- Connects a sheet part to the 20 mm shaft of a hand reel. Each reel has three: one at either end of the drum and one on the crank. A single design should serve all; 60 a year.
- Datum: the sheet's outer face, z = 0; z runs away from the sheet.
- Sheets: aluminium, 3 mm thick on the drum and 10 mm on the crank, each with a 30.2 mm hole.
- At the drum's crank end, a thrust washer 37 mm across must bear on the hub at z = 26.5 mm.
- A 6 × 40 mm spring pin crosses the shaft at z = 17 mm in two of the hubs. The third only rides on the shaft.
- Torque: 30 N m.
- Salt spray.

The sheets are aluminium, so the hub is 6061 too and can be welded to them. It is a round part, turned and bored from bar.

A 30 mm spigot, 4 mm long, centres it in either sheet, and the 40 mm body gives a shoulder to weld round. The body is 26.5 mm long to meet the thrust washer. Its end stays flat to 38 mm across, wider than the washer.

The bore is 20.3 mm, so the shaft slides through both ends of a welded drum.

The 40 mm diameter also matches the spring pin's length, which leaves nothing standing out. At 30 N m the pin presses on each 9.85 mm wall with about 30 / 0.0302 = 990 N, or 17 MPa, which is light even for aluminium softened by welding. The pin hole begins 14 mm from the weld.

The riding hub is the same part with its hole left empty.

CAD program (FreeCAD, mm):

```python
"""Hub. z = 0 bears on the flange."""

import FreeCAD as App
import Part
from FreeCAD import Vector

EDGE = 1  # broken edges
FRAME_L = 640
PLATE_T = 4
BUSH_FLANGE_T = 9
DRUM_T = 3
DRUM_X = 280
PILOT_H = 4
HUB_D, HUB_SPIGOT, HUB_SPIGOT_L, HUB_BORE = 40, 30, 4, 20.3
THRUST_WASHER, END_FLOAT = (21, 37, 3), 0.5  # one each side of the crank's bearing locates the shaft; the far end is free
PIN_D, PIN_X = 6, 17  # from the flange's outer face
PLATE_X = (FRAME_L + PLATE_T) / 2  # outer face
HUB_X = DRUM_X - PILOT_H + DRUM_T
HUB_L = PLATE_X - PLATE_T - BUSH_FLANGE_T - END_FLOAT - THRUST_WASHER[2] - HUB_X


def turned(*points):
    """A body of revolution about z from its half section, as (radius, z)."""
    outline = [Vector(r, 0, z) for r, z in points]
    face = Part.Face(Part.makePolygon(outline + outline[:1]))
    return face.revolve(Vector(0, 0, 0), Vector(0, 0, 1), 360)


lead = EDGE / 2
hub = turned((HUB_BORE / 2 + lead, -HUB_SPIGOT_L), (HUB_SPIGOT / 2 - lead, -HUB_SPIGOT_L), (HUB_SPIGOT / 2, lead - HUB_SPIGOT_L), (HUB_SPIGOT / 2, 0), (HUB_D / 2, 0),
             (HUB_D / 2, HUB_L - EDGE), (HUB_D / 2 - EDGE, HUB_L), (HUB_BORE / 2 + lead, HUB_L), (HUB_BORE / 2, HUB_L - lead), (HUB_BORE / 2, lead - HUB_SPIGOT_L))
hub = hub.cut(Part.makeCylinder(PIN_D / 2, 2 * HUB_D, Vector(0, -HUB_D, PIN_X), Vector(0, 1, 0)))

result = hub
Part.show(result)
```
